- The glowing eye of a toy dog: it covers a lamp and spreads its light.
- Datum: the flat end of a black barrel, 14.35 mm across, with distances measured forward along its axis.
- A ring on the barrel, 11.9 mm across, stands 1.2 mm forward and tapers to 11.3 mm at 1.5 mm. The lens is cemented over it.
- A 3 mm lamp on the axis ends 1.5 mm forward of the datum.
- The lens enters sideways between the eyelids, 1.7 mm ahead of its final place, and then moves back on to the ring. During that move nothing may reach further than 9 mm forward.
- Two per toy, 200,000 a year; left and right should be the same piece.

A round part serves both eyes with one mould, so the lens is a plain body of revolution.

Its rim is 14.4 mm across, flush with the barrel. The 12.0 mm bore leaves 0.05 mm for cement round the ring. The wall at the rim is then 1.2 mm.

The lens is 6.8 mm tall. With the 1.7 mm that it stands forward on its way in, it reaches 8.5 mm, inside the 9 mm allowed. The hollow is 5.3 mm deep, which clears the lamp by 3.8 mm and gives the light room to spread. The front is 1.5 mm thick in the middle.

A shallow step rings the raised centre and reads as an iris. The material is tinted clear ABS, injection moulded in a polished cavity and parted at the rim, so the parting line is hidden against the barrel. Room alone does not spread the light: a clear wall of nearly even thickness lets it straight through, and the lamp would show as a bright dot. The mould's core therefore has a fine matt finish from 2.2 mm above the rim upward, and the frosted hollow scatters the light. The outside stays glossy.

The part in FreeCAD (millimetres):

```python
"""Eye lens."""

import math
import FreeCAD as App
import Part
from FreeCAD import Vector

EYE_D = 14.6
EYE_LENS_X = 90
EYE_FRONT_X = 96.8


def turned(*profile):
    """A round feature about the X axis. The profile is (diameter, h) from one end to the other; a list of three is an arc."""
    spot = lambda d, h: Vector(h, d / 2 * math.cos(1), d / 2 * math.sin(1))
    runs = [item if isinstance(item, list) else [item] for item in profile]
    runs = [[(0, runs[0][0][1])], *runs, [(0, runs[-1][-1][1])]]
    runs = [[spot(*p) for p in run] for run in runs]
    edges = []
    for run, following in zip(runs, runs[1:] + runs[:1]):
        if len(run) == 3:
            edges.append(Part.Arc(*run).toShape())
        if (run[-1] - following[0]).Length > 1e-6:
            edges.append(Part.LineSegment(run[-1], following[0]).toShape())
    return Part.Face(Part.Wire(edges)).revolve(Vector(0, 0, 0), Vector(1, 0, 0), 360)


d, h = EYE_D - 0.2, EYE_FRONT_X - EYE_LENS_X
lens = turned((d, 0), (d - 0.1, 2.2), [(d - 0.1, 2.2), (d - 1.2, 4.3), (d - 4.4, h - 1)], (d - 5, h - 1.1),
              [(d - 5.6, h - 0.9), (d / 3, h - 0.25), (1, h)])
# The hollow is matt from 2.2 mm upward, to scatter the lamp's light
hollow = turned((d - 2.4, 0), [(d - 2.5, 2.2), (d - 3.4, 3.6), (d - 5.8, h - 2.2)], (d / 4, h - 1.5))

result = lens.cut(hollow)
Part.show(result)
```
